This part closes the front of a 40 mm square servo motor, centres it in a machine and carries its front bearing against 124 N of belt load; 100,000 are needed a year. Measured back from the mounting face, it meets a 30 H7 machine bore, two M4 screws (7 mm heads) on a 46 mm circle at 45° and 225°, a seal cover at −2.5 mm with two M2 screws 11.7 mm above and below the axis, an 8 × 16 × 4 lip seal from −1.8 to 2.2 mm, a wave washer 1.2 mm high, a 608 bearing (8 × 22 × 7) from 5 to 12 mm, and a frame with a 36.4 mm bore at 14.5 mm. Two M3 tie screws at (−16.4, 13.3) and (16.4, −13.3) keep their heads and 0.5 mm washers behind the face, and potted windings fill radii 11.7 to 17.1 mm from 12 mm back.

Pilot, bearing seat and frame spigot must be true to each other, while the rest only has to be there. At 100,000 a year that means a die casting in A380, parted at the mounting face, with 0.4 mm left on the faces to be turned.

The pilot is 29.99 mm across and 2.5 mm high, the bearing seat 22.01 mm, and the rear spigot 36.38 mm. A 1.6 mm web separates the seal from the wave washer. The bearing's boss has a wall of about 2.2 mm and stops at 11.6 mm, 0.4 mm short of the windings. A groove with four ribs round the boss saves metal and avoids a thick section.

Behind the 5 mm flange, the corners are cut back to a 3.6 mm radius round the M4 screws, which clears their heads. Notches 3.8 mm deep sink the tie screws' heads 0.3 mm below the face. The blind M2 holes end 0.8 mm before the wave washer's seat.

The part in FreeCAD (millimetres):

```python
"""Front bracket."""

import math
import FreeCAD as App
import Part
from FreeCAD import Vector

SIZE = 40
HALF = SIZE / 2
CORNER_R = 3
FRAME_AT = 14.5
FRONT_RELIEF = (3.6, 10)  # radius round the mounting screw, flare of the flanks
TIE = (-16.4, 13.3)
TIE_HOLE = 3.2
NOTCH_W, NOTCH_DEPTH = 6.8, 3.8
CAST_DRAFT = 0.75
CORE_DRAFT = 3
STOCK = 0.4
CAST_R = 0.6
LEAD_IN = 0.3
PITCH = {2: 0.4, 2.5: 0.45, 3: 0.5}
FLANGE_T = 5
PILOT_D, PILOT_H = 29.99, 2.5
MOUNT_CIRCLE, MOUNT_HOLE = 46, 4.3
MOUNT = MOUNT_CIRCLE / 2 * math.cos(math.radians(45))
CAP_SCREW_R = 11.7
CAP_TAP, CAP_DRILL = 4.5, 5.2
SEAL_D = 16
SEAL_FLOOR = 2.2
FRONT_BEARING = (8, 12.5, 22, 7)  # 608: bore, inner ring, outside, width
FRONT_BEARING_AT = 5
FRONT_BEARING_END = FRONT_BEARING_AT + FRONT_BEARING[3]
FRONT_SEAT_D = FRONT_BEARING[2] + 0.01
WAVE_H = 1.2
WAVE_AT = FRONT_BEARING_AT - WAVE_H
SHAFT_WAY = 12.5
FRONT_BOSS_R, FRONT_ROOM_R, FRONT_ROOM_FLOOR, FRONT_RIB = 13.2, 17.25, 4.5, 2
FRONT_BOSS_END, FRONT_SPIGOT = FRONT_BEARING_END - 0.4, 1.2
FRAME_LIP_D = 36.4
ORIGIN, UP = Vector(0, 0, 0), Vector(0, 0, 1)


def polar(r, angle):
    return (r * math.cos(math.radians(angle)), r * math.sin(math.radians(angle)))


def both(x, y):
    return [(x, y), (-x, -y)]


def lean(height, angle):
    return height * math.tan(math.radians(angle))


TIES = both(*TIE)
MOUNTS = both(MOUNT, MOUNT)
CAP_SCREWS = both(0, CAP_SCREW_R)


def rounded_corner(before, corner, after):
    """Start, middle and end of the arc that rounds a corner (x, y, radius); a sharp corner (x, y) gives itself."""
    at = Vector(corner[0], corner[1], 0)
    if len(corner) == 2:
        return [at]
    a, b = ((Vector(p[0], p[1], 0) - at).normalize() for p in (before, after))
    half, radius = math.acos(a.dot(b)) / 2, corner[2]
    return [at + a * (radius / math.tan(half)), at + (a + b).normalize() * (radius / math.sin(half) - radius), at + b * (radius / math.tan(half))]


def outline(points, z=0):
    """A closed wire at height z through (x, y) or (x, y, corner radius)."""
    corners = [[v + UP * z for v in rounded_corner(points[k - 2], points[k - 1], p)] for k, p in enumerate(points)]
    edges = []
    for k, corner in enumerate(corners):
        edges.append(Part.LineSegment(corners[k - 1][-1], corner[0]).toShape())
        if len(corner) == 3:
            edges.append(Part.Arc(*corner).toShape())
    return Part.Wire(edges)


def half_section(*points):
    """A face through (radius, z), to revolve about Z."""
    return Part.Face(outline(points)).rotated(ORIGIN, Vector(1, 0, 0), 90)


def tapped_hole(d, tapped, drilled):
    """A blind thread along +Z, with its tap drill and the drill's point."""
    core = (d - PITCH[d]) / 2
    return half_section((0, 0), (d / 2, 0), (d / 2, tapped), (core, tapped), (core, drilled), (0, drilled + lean(core, 20))).revolve(ORIGIN, UP, 360)


def box_corners(x, y, radius):
    return [(x, y, radius), (-x, y, radius), (-x, -y, radius), (x, -y, radius)]


def body_corners(relief, corner=CORNER_R, half=HALF):
    """The square section, with a relief behind each mounting hole."""
    radius, flare = relief
    root = MOUNT - radius / sum(polar(1, flare))
    edge = root - lean(half - root, flare)
    side = [(half, edge, 0.8), (root, root, radius), (edge, half, 0.8), (-half, half, corner)]
    return side + [(-x, -y, r) for x, y, r in side]


def inset(points, distance):
    """The corners of a counterclockwise outline, with every side moved inward."""
    moved = []
    for k, (x, y, *radius) in enumerate(points):
        before, after = points[k - 1], points[(k + 1) % len(points)]
        a = Vector(x - before[0], y - before[1], 0).normalize()
        b = Vector(after[0] - x, after[1] - y, 0).normalize()
        turn = a.x * b.y - a.y * b.x
        at = Vector(x, y, 0) + (b - a) * (distance / turn)
        moved.append((at.x, at.y, *[r - math.copysign(distance, turn) for r in radius]))
    return moved


def drafted(points, z, height, angle):
    """A prism from z along +Z whose sides lean in."""
    return Part.makeLoft([outline(points, z), outline(inset(points, lean(height, angle)), z + height)], True, True)


def notch(width, depth, draft):
    """A screw head's pocket from z = 0 along +Z, open toward -X."""
    wires = []
    for z, r in ((0, width / 2), (depth, width / 2 - lean(depth, draft))):
        start, end = Vector(0, -r, z), Vector(0, r, z)
        far_end, far_start = Vector(-1.5 * width, r, z), Vector(-1.5 * width, -r, z)
        wires.append(Part.Wire([
            Part.Arc(start, Vector(r, 0, z), end).toShape(),
            Part.LineSegment(end, far_end).toShape(),
            Part.LineSegment(far_end, far_start).toShape(),
            Part.LineSegment(far_start, start).toShape(),
        ]))
    return Part.makeLoft(wires, True, True)


def front_flange():
    return drafted(box_corners(HALF, HALF, CORNER_R), -STOCK, FLANGE_T + STOCK, CAST_DRAFT)


def front_casting():
    """Parted at the flange face."""
    face, back, tip = -STOCK, FRAME_AT + STOCK, FRAME_AT + FRONT_SPIGOT + STOCK
    nose, pilot, boss = -PILOT_H - STOCK, PILOT_D / 2 + STOCK, FRONT_BOSS_END
    seal, way, seat = SEAL_D / 2 - STOCK, SHAFT_WAY / 2 - STOCK, FRONT_SEAT_D / 2 - STOCK
    groove = boss - FRONT_ROOM_FLOOR

    coring = half_section((FRONT_BOSS_R, boss), (FRONT_BOSS_R + lean(groove, CORE_DRAFT), FRONT_ROOM_FLOOR, 1),
                          (FRONT_ROOM_R - lean(groove, CORE_DRAFT), FRONT_ROOM_FLOOR, 1), (FRONT_ROOM_R, boss)).revolve(ORIGIN, UP, 360)
    middle, half_rib = CAP_SCREW_R + 3, FRONT_RIB / 2 + lean(groove, CORE_DRAFT)
    rib = drafted([(middle + 5, half_rib), (middle - 5, half_rib), (middle - 5, -half_rib), (middle + 5, -half_rib)],
                  FRONT_ROOM_FLOOR, groove - 1, CORE_DRAFT)
    coring = coring.cut([rib.rotated(ORIGIN, UP, angle) for angle in (0, 90, 180, 270)])  # ribs

    body = drafted(body_corners(FRONT_RELIEF), face, back - face, CAST_DRAFT)
    front = half_section((0, nose), (pilot, nose), (pilot + 0.15, face, CAST_R), (pilot + 1, face), (pilot + 1, 0), (0, 0)).revolve(ORIGIN, UP, 360)
    lip = half_section((0, back), (FRAME_LIP_D / 2 + STOCK + 0.08, back), (FRAME_LIP_D / 2 + STOCK, tip), (0, tip)).revolve(ORIGIN, UP, 360)
    casting = front_flange().fuse(body).removeSplitter().fuse(front).fuse(lip).removeSplitter()

    bore = half_section((0, nose), (seal, nose), (seal - 0.3, SEAL_FLOOR - STOCK, CAST_R), (way - 0.15, SEAL_FLOOR - STOCK), (way, WAVE_AT + STOCK),
                        (seat - 0.35, WAVE_AT + STOCK, CAST_R), (seat, boss), (FRONT_ROOM_R, boss), (FRONT_ROOM_R + 0.2, tip), (0, tip)).revolve(ORIGIN, UP, 360)
    casting = casting.cut(bore).cut(coring)
    for x, y in TIES:
        pocket = notch(NOTCH_W + 0.2, NOTCH_DEPTH - face, CORE_DRAFT)
        casting = casting.cut(pocket.rotated(ORIGIN, UP, 180 if x > 0 else 0).translated(Vector(x, y, face)))
    return casting.removeSplitter()


seal, way, seat, c = SEAL_D / 2, SHAFT_WAY / 2, FRONT_SEAT_D / 2, LEAD_IN
pilot, spigot, tip = PILOT_D / 2, FRAME_LIP_D / 2 - 0.01, FRAME_AT + FRONT_SPIGOT
turned = half_section((seal + c, -PILOT_H), (pilot - c, -PILOT_H), (pilot, c - PILOT_H), (pilot, 0), (SIZE, 0), (SIZE, FRAME_AT), (spigot, FRAME_AT),
                      (spigot, tip - c), (spigot - c, tip), (seat + c, tip), (seat + c, FRONT_BOSS_END), (seat, FRONT_BOSS_END - c), (seat, WAVE_AT), (way, WAVE_AT),
                      (way, SEAL_FLOOR), (seal, SEAL_FLOOR), (seal, c - PILOT_H)).revolve(ORIGIN, UP, 360)
bracket = front_casting().common(turned)  # turned faces
for x, y in MOUNTS:
    bracket = bracket.cut(Part.makeCylinder(MOUNT_HOLE / 2, FLANGE_T, Vector(x, y, 0)))
for x, y in TIES:
    bracket = bracket.cut(Part.makeCylinder(TIE_HOLE / 2, FRAME_AT, Vector(x, y, 0)))
for x, y in CAP_SCREWS:
    bracket = bracket.cut(tapped_hole(2, CAP_TAP, CAP_DRILL).translated(Vector(x, y, -PILOT_H)))

result = bracket.removeSplitter()
Part.show(result)
```
